Both jaws of a bench vise need a renewable gripping surface; one design has to serve both, so 40,000 a year.

Its seat is a milled step in an iron jaw, with a tight inside corner. Measured from that corner:
- the jaw's top edge is 18 mm up;
- two M6 tapped holes are 9.5 mm up and 75 mm apart, centred on the jaw's width;
- the gripping face must lie 9 mm in front of the step's back, so that the two faces meet when the vise is shut.

The jaw behind is 150 mm wide, and at least 135 mm of width must grip. The screws are M6 countersunk, with 90° heads 13.4 mm across, and may not touch the work. Grip reaches 35.6 kN at worst. Steel work, files and saws will rub on the face, and it must hold round or oily pieces without slipping.

The face must bite steel and outlast files, so it is C45, hardened to about 46 to 52 HRC. The bar is 152 x 19 x 9 mm. It stands 1 mm above the jaw and 1 mm past each end, so the work meets hard steel before iron.

Crossed 90° vee grooves, 1 mm deep and at 30° either side of the bar's length, leave diamond teeth that resist slip both along and across the jaw. The grooves run out at the edges, which lets a cutter pass straight through.

The countersinks sit 1.2 mm below the face, so the screw heads stay 0.2 mm under the groove bottoms. A 1.5 mm radius on the lower back edge clears the step's corner, and the bar seats on its flats.

Each bar is forged plain, milled all over, toothed while soft, hardened, and ground on the back to remove distortion.

The part in FreeCAD (millimetres):

```python
"""Jaw insert. The origin is the middle of its back, 9.5 mm above the step's corner; x runs along the bar, y up and z toward the work."""

import math
import FreeCAD as App
import Part
from FreeCAD import Vector

JAW_W = 152
INSERT_T = 9
INSERT_H = 19
INSERT_HEEL = 1.5
TOOTH_PITCH, TOOTH_ANGLE, TOOTH_DEPTH, GROOVES, VEE = INSERT_H / 6, 30, 1, 35, 1.8  # crossed 90 degree vee grooves
TOOTH_SHIFT = TOOTH_PITCH / 4  # of the middle groove, from the middle of the face
INSERT_PITCH, INSERT_HOLE, CSK_D, CSK_SUNK = 75, 6.6, 13.5, 1.2  # for ISO 10642 M6


def serrated(blank):
    """Each groove is a square, VEE across, that stands on its corner."""
    bar = blank
    for angle in (TOOTH_ANGLE, -TOOTH_ANGLE):
        groove = (
            Part.makeBox(2 * JAW_W, VEE, VEE, Vector(-JAW_W, -VEE / 2, -VEE / 2))
            .rotated(Vector(0, 0, 0), Vector(1, 0, 0), 45)
            .rotated(Vector(0, 0, 0), Vector(0, 0, 1), angle)
        )
        z = INSERT_T - TOOTH_DEPTH + VEE / math.sqrt(2)
        grooves = [
            groove.translated(Vector(0, TOOTH_SHIFT + (i - (GROOVES - 1) / 2) * TOOTH_PITCH, z))
            for i in range(GROOVES)
        ]
        bar = bar.cut(grooves)
    return bar


blank = Part.makeBox(JAW_W, INSERT_H, INSERT_T, Vector(-JAW_W / 2, -INSERT_H / 2, 0))
heel = [
    e for e in blank.Edges
    if abs(e.CenterOfMass.y + INSERT_H / 2) < 1e-6 and abs(e.CenterOfMass.z) < 1e-6
]
blank = blank.makeFillet(INSERT_HEEL, heel)

seat = INSERT_T - CSK_SUNK
result = serrated(blank)
for x in (-INSERT_PITCH / 2, INSERT_PITCH / 2):
    result = result.cut(Part.makeCylinder(CSK_D / 2, CSK_SUNK, Vector(x, 0, seat)))
    # at 90 degrees the countersink is as deep as its radius
    result = result.cut(Part.makeCone(0, CSK_D / 2, CSK_D / 2, Vector(x, 0, seat - CSK_D / 2)))
    result = result.cut(Part.makeCylinder(INSERT_HOLE / 2, INSERT_T + 2, Vector(x, 0, -1)))

Part.show(result)
```
